We need the running surface for a small linear carriage. Steel rollers with grooves for a 6 mm round run along it, and the worst one presses with 100 N across the groove.

The piece lies in a round seat along the flank of an aluminium beam 319 mm long and is gripped there over the whole length. At each end of the beam a block is screwed on. One has a 6.03 mm hole, the other a slot 6.03 mm high and 6.5 mm wide, both 4 mm deep from the beam's end face, and both use the piece as a dowel.

Indoors, some dust, lightly oiled. 1,200 a year.

The rollers fix the diameter at 6 mm. What remains is a surface that steel rollers won't wear, and ends that locate the blocks.

Hardened, ground and chromed shafting is sold at this diameter, so the only work is cutting to length and chamfering. Soft bar would be cheaper, but the rollers touch it on narrow lines and would mark it.

The length is 325 mm: 319 for the beam and 3 mm into each block. That leaves 1 mm free at the bottom of hole and slot, so the block seats on the beam's face and not on the rod. A 0.4 mm chamfer leads each end in, where it has only 0.03 mm of play in height.

The beam supports the rod all along, so bending doesn't govern and the rod needs no holes or flats.

The part in build123d (millimetres):

```python
"""Guide rod."""

from build123d import *

LEAD_IN = 0.4
PULLEY_SPAN = 360
BLOCK_L = 41
BEAM_L = PULLEY_SPAN - BLOCK_L
ROD_D = 6
ROD_OUT = 3
LOW = (Align.CENTER, Align.CENTER, Align.MIN)


def rims(part, d):
    """The round edges of that diameter."""
    return part.edges().filter_by(GeomType.CIRCLE).filter_by(lambda e: abs(e.radius - d / 2) < 1e-4)


with BuildPart() as rod:
    Cylinder(ROD_D / 2, BEAM_L + 2 * ROD_OUT, align=LOW)
    chamfer(rims(rod, ROD_D), LEAD_IN)

result = rod.part
```
